In a polishing head, a cylinder rod that doesn't turn must push and lift a spindle that turns at 60 rpm, through a 20 x 42 x 16 mm ball bearing in the spindle's top; the piece that joins rod and bearing works in a dry space and is needed 160 times a year. With the bearing's upper face as zero, the rod's M20 x 1.5 thread reaches down to 14.2 mm and its shoulder is at 54.2 mm; the bearing's inner ring is 27 mm across outside, there is a free pocket 36 mm wide and 15 mm deep below the bearing, and a cover of 36 mm bore surrounds the piece above it. The cylinder pushes with up to 2.5 kN and lifts with up to 2.3 kN.

Push and lift both pass through this piece, so it grips the bearing's inner ring from both sides. I turn it from C45 and blacken it, since it runs dry and indoors.

A 20 mm stem goes through the bearing and ends 27.5 mm down, with an M20 x 1 thread for a 10 mm lock nut, and stays 3.5 mm off the pocket's floor. The shoulder above is 26 mm across, less than the inner ring, so it can't rub on the parts that turn. It takes the push with 2500 N / 217 mm² = 12 MPa. A short cone then widens the body to 31 mm, which leaves 2.5 mm inside the cover.

The body is 42 mm long. A 10 mm nut that locks the rod's thread then ends 2.2 mm below the rod's shoulder. The thread inside is 30 mm deep and holds 28 mm of the rod, with 2 mm left for setting the length. Two flats, 27 mm apart, take a spanner while the nut is tightened.

CAD program (build123d, mm):

```python
"""Rod adapter."""

import math
from build123d import *

ADAPTER_L, ADAPTER_SHANK, ADAPTER_FLATS, ADAPTER_FLATS_H = 42, 27.5, 27, 14
UP = (0, 0, 1)
RIGHT = (1, 0, 0)
AFT = (0, 1, 0)


def outline(points, rounded=(), radius=0):
    """A closed outline as a flat face; the corners whose numbers are listed get the radius."""
    with BuildSketch() as sketch:
        with BuildLine():
            Polyline(*points, close=True)
        make_face()
        if rounded:
            fillet([sketch.vertices().sort_by_distance((*points[k], 0))[0] for k in rounded], radius)
    return sketch.sketch


def prism(sketch, start, end, along="z", mode=Mode.ADD):
    """Extrudes a sketch along an axis. Its own axes are x, y along z; y, z along x; x, z along y."""
    plane, way = {"x": (Plane.YZ.offset(start), RIGHT), "y": (Plane.XZ.offset(-start), AFT), "z": (Plane.XY.offset(start), UP)}[along]
    extrude(plane * sketch, amount=abs(end - start), dir=Vector(way) * math.copysign(1, end - start), mode=mode)


def turned(*section, mode=Mode.ADD):
    """Revolves a section of (radius, height) points about z."""
    revolve(Plane.XZ * outline(section), Axis.Z, mode=mode)


def spanner_flats():
    with BuildSketch() as flats:
        with PolarLocations(ADAPTER_FLATS / 2, 2):
            RectangleRounded(15, 44, 7, align=(Align.MIN, Align.CENTER))
    return flats.sketch


with BuildPart() as adapter:
    turned((0, -ADAPTER_SHANK), (9, -ADAPTER_SHANK), (10, 1 - ADAPTER_SHANK), (10, 0), (13, 0), (15.5, 2), (15.5, ADAPTER_L), (10, ADAPTER_L), (10, 10), (0, 10))
    prism(spanner_flats(), ADAPTER_L - ADAPTER_FLATS_H, ADAPTER_L, mode=Mode.SUBTRACT)

result = adapter.part
```
